Please design the rotor shaft of a 400 W motor, 100,000 a year. Positions count from the flange's front face, plus toward the output.

Customer's end: 14 h6 up to +30, keyway for a 5 x 5 x 20 key open at the end, M4 end thread. An oil seal's lip runs at +1.

Bearings: 15 x 32 x 9 from -5.4 to -14.4, fitted from the output end; 10 x 26 x 8 from -68.5 to -76.5, fitted from the tail, its inner ring 15.1 across. The laminated core has a 16 mm bore from -18.6 to -57.1 and a tab 3.4 wide reaching in to 7.2 from the axis. A 3 mm balance ring of 15.98 bore sits against each end. A hub of 8 mm bore, -76.5 to -80.5, is pressed onto the tail and held by an M3 screw.

Loads: 245 N sideways at +25, 74 N along the axis, 4.45 N m peaks, 6,000 rpm.

Two bearings, a seal and a sensor hub have to run true together, so the shaft is turned from C45 and its seats are ground. C45 can be induction hardened locally, which is done only under the seal's lip.

Bending peaks at the front bearing: 245 N x 34.9 mm on a 15 mm journal gives 26 MPa before notch effects, so the fixed diameters are ample.

The 15 mm journal starts at -5.0, so the bearing passes over the 14 mm seal track with 0.5 mm a side. It stops on an 18 mm collar, whose other face locates the front balance ring.

The core seat is 16.02 mm for a light press. A groove 3.5 mm wide takes the tabs, so torque doesn't depend on the press fit. Behind it a 13 mm neck makes the rear bearing's shoulder, inside the 15.1 mm inner ring.

The tail ends at -80, 0.5 mm short of the hub's floor, so the M3 screw clamps hub and inner ring together.

The part in FreeCAD (millimetres):

```python
"""Shaft."""

import math
import FreeCAD as App
import Part
from FreeCAD import Vector

LEAD_IN = 0.4
WASHER_Z = -4.2
FRONT_BEARING = dict(bore=15, outside=32, width=9, inner=20.4, outer=20.8)
REAR_BEARING = dict(bore=10, outside=26, width=8, inner=15.1, outer=15.5)
FRONT_BEARING_Z = -14.4                     # its rear face
REAR_BEARING_Z = -76.5                      # its rear face
RETAINER_Z = REAR_BEARING_Z + REAR_BEARING["width"]
SHEET_T = 0.35
SHEETS = 110
STACK = SHEET_T * SHEETS                    # each pack is stacked to this height within half a sheet, whatever its count
STACK_Z = -18.6
STACK_END_Z = STACK_Z - STACK
CORE_BORE = 16
DRIVE_GROOVE_W = 3.5
DRIVE_GROOVE_Y = 7
PRESS = 0.02
RING_T = 3
SHAFT_D, SHAFT_END, SHAFT_CHAMFER = 14, 30, 0.6
KEY_W = 5
KEY_L = 20
KEYWAY_DEPTH = 3
KEYWAY_FIT = 0.02                           # the keyway is P9
END_THREAD, END_DRILL = 15, 17.5
JOURNAL_Z = WASHER_Z - 0.8                  # the 15 mm journal begins here, so the bearing passes clear of the seal's track
COLLAR_D, COLLAR_Z = 18, STACK_Z + RING_T
NECK_D, NECK_Z = 13, STACK_END_Z - RING_T - 0.7
TAIL_D, TAIL_Z, TAIL_THREAD, TAIL_DRILL = 8, -80, 7, 9
BEARING_FIT = 0.004                         # both journals are k5, for bearings of normal clearance
TAP_DRILL = {2: 1.6, 2.5: 2.05, 3: 2.5, 4: 3.3}
DRILL_POINT = 140


def tan(degrees):
    return math.tan(math.radians(degrees))


def slot(y, start, end, width, height):
    """A round-ended slot along the shaft, from height y upward; start and end are the z of its arcs' centres."""
    r = width / 2
    a, b = Vector(-r, y, start), Vector(-r, y, end)
    c, d = Vector(r, y, end), Vector(r, y, start)
    edges = [Part.LineSegment(a, b).toShape(), Part.Arc(b, Vector(0, y, end + r), c).toShape(),
             Part.LineSegment(c, d).toShape(), Part.Arc(d, Vector(0, y, start - r), a).toShape()]
    return Part.Face(Part.Wire(edges)).extrude(Vector(0, height, 0))


def profile(*points):
    """Half a section, from (radius, z) points."""
    corners = [Vector(r, 0, z) for r, z in points]
    return Part.Face(Part.makePolygon(corners + corners[:1]))


def revolve(face):
    return face.revolve(Vector(0, 0, 0), Vector(0, 0, 1), 360)


def blind_thread(size, thread, drill, mouth, way):
    """Half section of a tapped hole that enters at z = mouth and runs along way."""
    core, sink = TAP_DRILL[size] / 2, size / 2 + 0.3
    point = drill + core / tan(DRILL_POINT / 2)
    steps = [(0, 0), (sink, 0), (size / 2, 0.3), (size / 2, thread), (core, thread), (core, drill), (0, point)]
    return profile(*[(r, mouth + way * depth) for r, depth in steps])


def shaft_profile():
    """(radius, z) from the output end to the tail."""
    end, front, collar = SHAFT_D / 2, (FRONT_BEARING["bore"] + BEARING_FIT) / 2, COLLAR_D / 2
    seat, neck, journal, tail = (CORE_BORE + PRESS) / 2, NECK_D / 2, (REAR_BEARING["bore"] + BEARING_FIT) / 2, (TAIL_D + PRESS) / 2
    step = REAR_BEARING_Z + 0.3
    return [(end - SHAFT_CHAMFER, SHAFT_END), (end, SHAFT_END - SHAFT_CHAMFER), (end, JOURNAL_Z + 1), (front, JOURNAL_Z),
            (front, FRONT_BEARING_Z), (collar, FRONT_BEARING_Z), (collar, COLLAR_Z), (seat, COLLAR_Z),
            (seat, NECK_Z + 0.6), (seat - 0.3, NECK_Z), (neck, NECK_Z), (neck, RETAINER_Z), (journal, RETAINER_Z),
            (journal, step + LEAD_IN), (journal - LEAD_IN, step), (tail, step), (tail, TAIL_Z + LEAD_IN), (tail - LEAD_IN, TAIL_Z)]


shaft = revolve(profile((0, SHAFT_END), *shaft_profile(), (0, TAIL_Z)))
shaft = shaft.cut(revolve(blind_thread(4, END_THREAD, END_DRILL, SHAFT_END, -1)))
shaft = shaft.cut(revolve(blind_thread(3, TAIL_THREAD, TAIL_DRILL, TAIL_Z, 1)))

keyway_w = KEY_W - KEYWAY_FIT
shaft = shaft.cut(slot(SHAFT_D / 2 - KEYWAY_DEPTH, SHAFT_END - KEY_L + keyway_w / 2, SHAFT_END + KEY_W, keyway_w, KEY_W))
# the drive groove runs out over the neck
shaft = shaft.cut(slot(DRIVE_GROOVE_Y, NECK_Z - DRIVE_GROOVE_W, STACK_Z, DRIVE_GROOVE_W, 2))

result = shaft
Part.show(result)
```
